A geared stepper raises the pen of a drawing toy by lifting a hinged floor. Needed: the piece on its shaft that does the lifting.

Distances along the shaft count from the motor's mounting face.

- Shaft: 5 mm across, end at 10 mm, two flats 3 mm apart over the last 6 mm. Flats may be 0.1 mm under size.
- Free room: 2.2 to 11.2 mm.
- Follower: an ABS bar rounded to 1.7 mm radius, lying across above the shaft and touching at 7.2 mm. Its underside is 9.2 mm above the shaft's axis with the pen on paper, and must rise to 14.5 mm. On paper it must be let go by a further 0.8 mm.
- Normal load 0.8 N; 13 N at the top if a child presses the pen down. It should then stay up without current.
- A fixed rib 7.55 mm beside the axis serves as end stop at the top.
- Motor torque 34 N mm. It runs dry, indoors, 100,000 a year.

A round eccentric does this with the simplest shape: 7.5 mm radius and 7 mm throw reach 14.5 mm at the top. The paper position lies 76° before it, and 7° more frees the follower by 0.8 mm.

At the top the load passes through the shaft's axis, so even 13 N makes no torque and the pen stays up unpowered. On the way, 0.8 N x 7 mm is 5.6 N mm at most, and dry friction of about 0.2 adds 0.2 x 0.8 N x 9.2 mm, or 1.5 N mm: together some 7 N mm, a fifth of what the motor gives. The flank at 7.5 mm meets the rib just as the top is reached.

Acetal slides dry on the ABS follower with little wear, and injection moulding gives the flank its finish. The disc is 5.5 mm wide, hollowed to a 1.9 mm rim and a 2 mm web so that it cools evenly.

The hub's bore has two flats with four small crush ribs. They still grip when a shaft's flats are 0.1 mm under size, and keep the cam from rattling.

The part in CadQuery (millimetres):

```python
"""Cam. Eccentric on the lift motor's shaft. z runs along the shaft from the motor's mounting face; the high side looks toward -y."""

import math
import cadquery as cq

DRAFT = 0.6  # degrees, on ribs, bosses and bores
SLOPE = math.tan(math.radians(DRAFT))
CAM_R = 7.5
CAM_THROW = 7
CAM_W = 5.5
SHAFT_D = 5
SHAFT_L = 10
FLATS = 3
FLATS_L = 6
SHAFT_GRIP, SHAFT_TIGHT, FLATS_TIGHT = 3, 0.04, 0.02  # the shaft's seat in the cam
CRUSH_D, CRUSH_TIGHT, CRUSH_X = 0.8, 0.2, 1.2  # four crush ribs still grip flats that are 0.1 under size


def pillar(y, root, tip, d):
    """Round boss or cored hole from height root to height tip, d across at the tip, with draft."""
    way = 1 if tip > root else -1
    high = abs(tip - root)
    return cq.Workplane(obj=cq.Solid.makeCone(d / 2 + SLOPE * high, d / 2, high, cq.Vector(0, y, root), cq.Vector(0, 0, way)))


def flats(plane, grow=0.0):
    """The section of the shaft with its two flats, grown all round."""
    r = (SHAFT_D - SHAFT_TIGHT) / 2 + grow
    y = (FLATS - FLATS_TIGHT) / 2 + grow
    x = math.sqrt(r**2 - y**2)
    return (
        plane.moveTo(-x, -y)
        .lineTo(x, -y)
        .threePointArc((r, 0), (x, y))
        .lineTo(-x, y)
        .threePointArc((-r, 0), (-x, -y))
        .close()
    )


def shaft_socket(body, mouth, end):
    """A bore for the stepper's shaft and its two flats: a drafted lead, then a straight seat with crush ribs on the flats."""
    seat_z = end - SHAFT_GRIP
    lead_l = seat_z - mouth
    seat = flats(cq.Workplane("XY", origin=(0, 0, seat_z))).extrude(SHAFT_GRIP)
    lead = flats(
        flats(cq.Workplane("XY", origin=(0, 0, seat_z))).workplane(offset=-lead_l),
        lead_l * math.tan(math.radians(2 * DRAFT)),
    ).loft()
    rib = (
        cq.Workplane("XZ")
        .polyline([(0, mouth), (CRUSH_D / 4, mouth), (CRUSH_D / 2 - SLOPE * (end - mouth - 1), mouth + 1), (CRUSH_D / 2, end), (0, end)])
        .close()
        .revolve(360, (0, 0, 0), (0, 1, 0))
        .val()
    )
    ribs = (
        cq.Workplane("XY")
        .rarray(2 * CRUSH_X, FLATS - CRUSH_TIGHT + CRUSH_D, 2, 2)
        .eachpoint(lambda loc: rib.moved(loc))
    )
    return body.cut(seat).cut(lead).union(ribs)


back, hub = SHAFT_L - CAM_W, SHAFT_L - FLATS_L
cam = (
    pillar(-CAM_THROW, back, SHAFT_L, 2 * (CAM_R - SLOPE * CAM_W / 2))
    .cut(pillar(-CAM_THROW, SHAFT_L, back + 2, 2 * CAM_R - 3.8))
    .union(pillar(0, back, SHAFT_L, SHAFT_D + 3.2))
    .union(pillar(0, back, hub, SHAFT_D + 2.6))
)

result = shaft_socket(cam, hub, SHAFT_L)
```
